This bracket carries the door of a benchtop oven at its lower right corner. Datum: the door's upright axis, level with the cabinet's underside; x right, z up.

- Cabinet face: 34 mm behind the axis, with M4 tapped holes at (x, z) = (-21, 16), (4, 16) and (-8.5, 42).
- An 8 mm pin turns in a bronze bush, 10 mm outside and 4 mm long, held by the bracket. The pin's head begins 1 mm below the datum.
- The door's underside is at z 5.5. A bronze washer, 16 mm across and 1.5 mm thick, lies under it.
- From z 9 up, the door sweeps a radius of 28.8 mm round the axis as it opens 220°; below that its edge is rounded, and the sweep falls from 28.2 mm at z 8.5 to 26.9 mm at the underside.
- The cabinet's side is 19 mm to the right.
- Loads: the door's 11 kg. A 100 N shove at the handle, 521 mm out, levers the open door on the cabinet's corner, 38 mm out: (100 x 521 / 38 - 100) / 2 = 640 N per hinge, forward and to the right at about 45°.
- Wiped with alcohol. 1,200 a year.

An angle bent from 4 mm plate does the whole job: a level arm under the door and an upright leg on the cabinet. I choose 304 stainless, laser cut, bent and polished, since it shows and is wiped with alcohol.

The sweep of the door limits the leg. Its front face stands 30 mm from the axis and the door passes at 28.8 mm, so 1.2 mm remains. In the bend, with its inside radius of 5 mm, the door's rounded lower edge clears by 1 mm. No screw head may stand proud, and the three holes are countersunk.

If all the load pulled straight forward, it would bend the leg at its lower screws, 14 mm above the bush's middle. The leg is 43 mm wide, less two 9 mm countersinks: 640 x 14 / (25 x 4² / 6) = 134 MPa, against a yield of about 210. The sideways share also twists the leg, which is to be tested.

The 4 mm arm matches the bush's length and puts its top where the washer lies. It leaves at least 8 mm of steel round the bush. The bush's hole is 0.03 mm under size for a press fit.

The model, in CadQuery:

```python
"""Lower hinge. Its outer face lies on z = 0 and the door's axis on z."""

import cadquery as cq

CLEAR = {2: 2.4, 3: 3.4, 4: 4.5, 5: 5.5, 6: 6.6, 8: 9}
PRESS = 0.03  # holes for dowel pins and bushes are reamed so much under size
HINGE_Y = -34
HINGE_T = 4
HINGE_LEFT = -30
HINGE_RIGHT = 13
HINGE_NOSE = 13
HINGE_LEG = 50
HINGE_SCREWS = ((-21, 16), (4, 16), (-8.5, 42))  # from the axis and from the bracket's outer face
HINGE_SINK = 9
HINGE_BUSH = 10

bend_radius = 5  # inside
middle = (HINGE_LEFT + HINGE_RIGHT) / 2
back = -HINGE_Y
front = back - HINGE_T

bracket = (
    cq.Workplane("YZ", origin=(HINGE_LEFT, 0, 0))
    .polyline([
        (-HINGE_NOSE, 0),
        (back, 0),
        (back, HINGE_LEG),
        (front, HINGE_LEG),
        (front, HINGE_T),
        (-HINGE_NOSE, HINGE_T),
    ])
    .close()
    .extrude(HINGE_RIGHT - HINGE_LEFT)
)

# the bend, inside and outside
bracket = (
    bracket.edges("|X")
    .edges(cq.selectors.NearestToPointSelector((middle, front, HINGE_T)))
    .fillet(bend_radius)
)
bracket = (
    bracket.edges("|X")
    .edges(cq.selectors.NearestToPointSelector((middle, back, 0)))
    .fillet(bend_radius + HINGE_T)
)

# corners of the nose
bracket = bracket.edges("|Z").edges("<Y").fillet(HINGE_T)

bracket = (
    bracket.copyWorkplane(cq.Workplane("XY", origin=(0, 0, HINGE_T)))
    .hole(HINGE_BUSH - PRESS)
)
bracket = (
    bracket.copyWorkplane(cq.Workplane("XZ", origin=(0, front, 0)))
    .pushPoints(HINGE_SCREWS)
    .cskHole(CLEAR[4], HINGE_SINK, 90)
)

result = bracket
```
